Behind the rear hatch of a carrier robot, something has to hold the hatch's screws and let the battery pass. Datum: the deck's underside, and the plane in which the hatch's backing plate bears; x = 0 in the middle, mm.

- Battery: 170 wide, 85 high, its top 22 below the deck; it slides through.
- Hatch: four M4 screws from the rear, at x = ±101, 29 and 95 below the deck. Nobody can hold a nut behind them.
- Deck: three M4 threads at x = -75, 0 and 75, 28 ahead of the plane.
- Hexagon pillars, 17 across flats, at x = ±106, also 28 ahead.
- Free room: x within ±116, and down to 108 below the deck.
- Load: with the robot stood on its tail, the 8.5 kg battery pushes rearward with 83 N, 81 below the deck.
- Indoor air; 150 a year.

One bent angle does the job: a flange under the deck and a web hanging from it. Laser cutting and one bend need no tooling.

The web is 224 mm wide and 106 mm deep, with an opening 180 mm wide that runs out at the bottom. The battery passes with 5 mm to each side and above. That leaves two legs of 22 mm.

Each leg takes half the 83 N. At the upper screw hole, the weakest section, the stress comes to about 90 MPa in 3 mm sheet. S235 steel carries that, and bends less than aluminium of the same gauge. It is zinc-plated.

Self-clinching M4 nuts are pressed into 5.4 mm holes, so the screws need no hand behind them. The flange is 38 mm deep in the middle to reach the deck's threads, but only 16 mm at its ends, which clears the pillars by at least 2 mm.

CAD program (CadQuery, mm):

```python
"""Hatch frame. Its origin lies under the middle deck, in the plane that the hatch's backing plate bears on."""

import cadquery as cq

WALL = 3
LOWER_TOP = 187
HATCH_WIDTH = 224
HATCH_Y = 259
HATCH_SCREWS = [(x, z) for x in (-101, 101) for z in (84, 150)]
DECK_TOP = LOWER_TOP - WALL
DECK_T = 5
DECK_Z = DECK_TOP - DECK_T
CLEAR = {3: 3.4, 4: 4.5, 5: 5.5, 6: 6.6, 8: 9}
CLINCH = (5.4, 7.9, 2)  # shank, body and height of an M4 self-clinching nut
HEAVY_SHEET = 3
FRAME_Y = HATCH_Y - HEAVY_SHEET
FRAME_FLANGE, FRAME_OPENING, FRAME_Z, FRAME_SCREWS = (176, 38, 16), (180, 162), 73, [(-75, 228), (0, 228), (75, 228)]


def pair(at, dx=0, dy=0):
    return [(at[0] - dx / 2, at[1] - dy / 2), (at[0] + dx / 2, at[1] + dy / 2)]


t, low, (wide, deep, shallow) = HEAVY_SHEET, FRAME_Z - DECK_Z, FRAME_FLANGE

# clears the end pillars
notches = (
    cq.Workplane("XY")
    .pushPoints(pair((0, -deep), dx=HATCH_WIDTH))
    .box(HATCH_WIDTH - wide, 2 * (deep - shallow), 2 * t)
    .edges("|Z")
    .fillet(5)
)
opening = (
    cq.Workplane("XY", origin=(0, 0, low))
    .box(FRAME_OPENING[0], 2 * t, 2 * (FRAME_OPENING[1] - FRAME_Z))
    .edges("|Y")
    .fillet(4)
)

frame = (
    cq.Workplane("YZ")
    .moveTo(-deep, 0)
    .lineTo(-2 * t, 0)
    .tangentArcPoint((0, -2 * t), relative=False)
    .lineTo(0, low)
    .lineTo(-t, low)
    .lineTo(-t, -2 * t)
    .tangentArcPoint((-2 * t, -t), relative=False)
    .lineTo(-deep, -t)
    .close()
    .extrude(HATCH_WIDTH / 2, both=True)
    .cut(notches)
    .cut(opening)
    .edges("|Y")
    .edges("<Z")
    .fillet(4)
)
frame = (
    frame.copyWorkplane(cq.Workplane("XZ"))
    .pushPoints([(x, z - DECK_Z) for x, z in HATCH_SCREWS])
    .circle(CLINCH[0] / 2)
    .cutBlind(t)
)
frame = (
    frame.copyWorkplane(cq.Workplane("XY"))
    .pushPoints([(x, y - FRAME_Y) for x, y in FRAME_SCREWS])
    .circle(CLEAR[4] / 2)
    .cutBlind(-t)
)

result = frame
```
